A transformer core, wound from thin steel strip, sits in a shallow steel pan at top and bottom. The strip's bare edges face the pan's flanges. Something has to centre the core between them and insulate it, since the core may be earthed at one chosen point only.

- Datum: the pan's middle. The flanges' inner faces are 146 mm apart and the core is 140 mm wide.
- Each flange stands 32 mm high inside the pan, with a 3 mm radius at its root.
- Two core loops side by side reach 152 mm either way along the pan.
- An M5 nut, 9 mm across corners, sits on the flange's inner face 162 mm from the middle.
- Sideways load: at most 730 N per core and coil at 1 g, shared by two pans.
- It is dried in an oven, then lives in oil at up to about 105 °C.
- 12,000 a year, 12 in each transformer.

If the strip's edges touched the pan, the steel would join turn to turn and stray currents would heat the core. A flat packer on each side prevents that and sets the core in the middle. The gap is (146 - 140) / 2 = 3 mm, so 3 mm pressboard fills it. Pressboard stands the drying oven and hot oil, and a plain rectangle costs little on a steel-rule die at 12,000 a year.

It is 29 mm high. The flange is 32 mm, but its last 3 mm curve into the root, and a taller packer would ride up on that radius and push the core off centre. Set against the end of the curve, it finishes level with the flange's edge.

It is 290 mm long. That backs both loops almost to their ends, yet stops about 12 mm short of the nut.

Load is no concern: 365 N on 290 × 29 mm is 0.04 MPa.

CAD program (FreeCAD, mm):

```python
"""Rim packer. It holds the core in the middle of the pan, and keeps the edges of its strip off the steel.
Its origin is the middle of its own face level with the flange's edge, 71.5 mm to the side of the pan's middle; z runs toward the pan's floor."""

import FreeCAD as App
import Part
from FreeCAD import Vector

CORE_BUILD = 30
WINDOW_H = 180
LINER_T = 2
PAN_T = 3
RIM_PACKER_L = 290
RIM_PACKER_T = 3
CORE_TOP = WINDOW_H / 2 + CORE_BUILD
UNIT_TOP = CORE_TOP + LINER_T + PAN_T
PAN_RIM = UNIT_TOP - WINDOW_H / 2
x = RIM_PACKER_L
y = RIM_PACKER_T
z = PAN_RIM - 2 * PAN_T

block = Part.makeBox(x, y, z, Vector(-x / 2, -y / 2, 0))

result = block
Part.show(result)
```
